In a drone's insulated cargo box, cold packs lie on a shelf above the blood samples, and their cold air sinks through holes in it. This part keeps the things on the shelf in place in flight.

- The shelf is 340 mm wide and 282 deep, flat, with its origin at the centre.
- Two cold packs, 110 x 190 x 22 mm and 400 g each, lie at x = ±90. Their upright corners have a radius of 14.
- A temperature logger, 35 x 60 x 14 mm, lies in the middle.
- The shelf has 44 mm air holes at (0, ±60) that must stay open. Others lie under the packs.
- Packs are changed by hand before each flight and should touch the shelf.
- Gusts reach 2.5 g. Wet from condensation; 80 a year.

The packs must touch the shelf, so the tray is a frame with pockets cut right through. It is 10 mm thick. That holds the lower part of a 22 mm pack and leaves 12 mm standing out for fingers. The logger stands 4 mm proud.

Each pocket is 2 mm larger than its contents, so packs drop in with cold hands and can't wander. At 2.5 g a 400 g pack pushes with about 10 N on a foam edge 190 mm long, which is nothing.

Two 44 mm holes match the shelf's open ones. They leave 7 mm of foam to the logger's pocket and 12 to the packs'. The outline is 310 x 216 mm with 20 mm corners, and its narrowest border is 9 mm.

I use closed-cell polypropylene foam, which is light and takes up no condensation. It is laser-cut from sheet and bonded to the shelf.

CAD program (CadQuery, mm):

```python
"""Tray."""

import cadquery as cq

COLD_PACK = (110, 190, 22)
LOGGER = (35, 60, 14)
COLD_PACK_X = 90
TRAY_T = 10
TRAY_SIZE = (310, 216)
POCKET_PLAY = 2
SHELF_HOLE, SHELF_HOLE_PITCH = 44, 60
SIDES = (1, -1)


def fourfold(points):
    """Points of one quarter, mirrored in x and y."""
    return list(dict.fromkeys((sx * x, sy * y) for x, y in points for sx in SIDES for sy in SIDES))


def pockets(size, corner, xs):
    return (
        cq.Workplane("XY")
        .pushPoints([(x, 0) for x in xs])
        .rect(size[0] + POCKET_PLAY, size[1] + POCKET_PLAY)
        .extrude(TRAY_T)
        .edges("|Z")
        .fillet(corner)
    )


tray = (
    cq.Workplane("XY")
    .rect(*TRAY_SIZE)
    .extrude(TRAY_T)
    .edges("|Z")
    .fillet(20)
    .cut(pockets(COLD_PACK, 14, (-COLD_PACK_X, COLD_PACK_X)))
    .cut(pockets(LOGGER, 4, (0,)))
    .cut(
        cq.Workplane("XY")
        .pushPoints(fourfold([(0, SHELF_HOLE_PITCH)]))
        .circle(SHELF_HOLE / 2)
        .extrude(TRAY_T)
    )
)

result = tray
```
